Behind each 10 A outlet of a rack power unit sits a cover. It carries the three spring contacts and takes the push of the plug's pins, up to 50 N together.

Measure from the centre of the outlet's back plane: x along the unit, y across, depths away from the outlet.

- Two hooks, 9 mm wide, have inner faces at y ±13.7 mm. Their barbs reach 0.6 mm inwards, holding faces 6.2 mm deep.
- Guides at x ±9.15 mm, 1.5 mm deep.
- Contact tails, 4.6 (x) x 0.61 mm, leave at (-1.4, -5.45), (2.6, 1.55) and (-1.4, 8.55).
- Three copper bars run along x between y -6.94 and 9.77 mm, from 6 to 11.5 mm deep. They are soldered to the tails with the cover in place, so plastic keeps at least 1.5 mm from them.

V-0, 125 °C ball pressure. Annual need: 340,000.

The hooks grip 6 mm behind the outlet, but hot copper crosses at the same depth. The cover is therefore a shallow tray, open away from the outlet, with walls of two heights.

Its floor is 1.6 mm thick and carries the contacts. The walls are 1.4 mm thick. At the two hooked ends they run the full 6 mm, with 0.2 mm of play at the barbs. The other two walls, which the bars cross, are cut back by 2 mm over the middle 22.7 mm, so the cut edges stay 2 mm from the copper during soldering. The full-height corners beside the cut start at y ±11.35 mm and stay 11.35 - 9.77 = 1.58 mm from the outermost bar, just over the 1.5 mm needed.

The outline is 18 x 27.3 mm, which leaves 0.05 mm at each hook and 0.15 mm at each guide. Slots of 4.9 x 1 mm pass the tails.

It is moulded in PC V0, since it holds live contacts and must pass the ball pressure test. All features form in the direction the mould opens.

The model, in OpenSCAD:

```openscad
// C13 cover. Its origin is the centre of the outlet's back plane; depths away from the outlet run down -Z.

$fn = 96;
eps = 0.01;

THIN = 1.6;
DRAFT = 0.5;
// IEC 60320 sheet F, for pins 4 x 2
CORE = [15.8, 23];
PINS = [[-2, -7], [2, 0], [-2, 7]];
COVER_L = 18;
LEAF_T = 0.61;
LEAF_R = 1.25;
LEAF_W = 4.6;
// back covers
COVER_H = 6;
COVER_PLAY = 0.05;
COVER_NOTCH = 2;
COVER_SIDE = 2.3;
HOOK_GAP = 2.2;
SET_OFF = 0.6;

hook_y = CORE[1] / 2 + HOOK_GAP;
tail_y = LEAF_R + LEAF_T / 2;

size = [COVER_L, 2 * (hook_y - COVER_PLAY)];

function grown(size, by) = [size[0] + 2 * by, size[1] + 2 * by];

// Where the contacts stand that take these pins.
function stands(pins) = [for (p = pins) [p[0] + SET_OFF, p[1]]];

// Spans a rounded block between four copies of a round corner post.
module rounded(size, radius) {
    hull()
        for (x = [-1, 1], y = [-1, 1])
            translate([x * (size[0] / 2 - radius), y * (size[1] / 2 - radius), 0])
                children();
}

module cover() {
    radius = 2;
    translate([0, 0, -COVER_H])
        rounded(size, radius)
            cylinder(h = COVER_H, r1 = radius, r2 = radius - COVER_H * tan(DRAFT));
}

module hollow() {
    radius = 0.8;
    draft = 1;
    fillet = 0.5;
    height = COVER_H - THIN;
    steps = 24;
    // centre of the fillet's arc, tangent to the drafted wall and the ceiling
    arc_z = height - fillet;
    arc_r = radius - arc_z * tan(draft) - fillet / cos(draft);

    translate([0, 0, -COVER_H])
        rounded(grown(size, -1.4), radius)
            rotate_extrude()
                polygon(concat(
                    [[0, -eps], [radius + eps * tan(draft), -eps]],
                    [for (i = [0:steps])
                        let (a = draft + (90 - draft) * i / steps)
                        [arc_r + fillet * cos(a), arc_z + fillet * sin(a)]],
                    [[0, height]]
                ));
}

// the two walls that the bars cross keep clear of them during soldering
module notch() {
    width = size[1] - 2 * COVER_SIDE;
    translate([-size[0], -width / 2, -COVER_H - eps])
        cube([2 * size[0], width, COVER_NOTCH + eps]);
}

module tail_slots() {
    for (p = stands(PINS))
        translate([p[0], p[1] + tail_y, -THIN - eps])
            linear_extrude(THIN + 2 * eps)
                square([LEAF_W + 0.3, 1], center = true);
}

difference() {
    cover();
    hollow();
    notch();
    tail_slots();
}
```
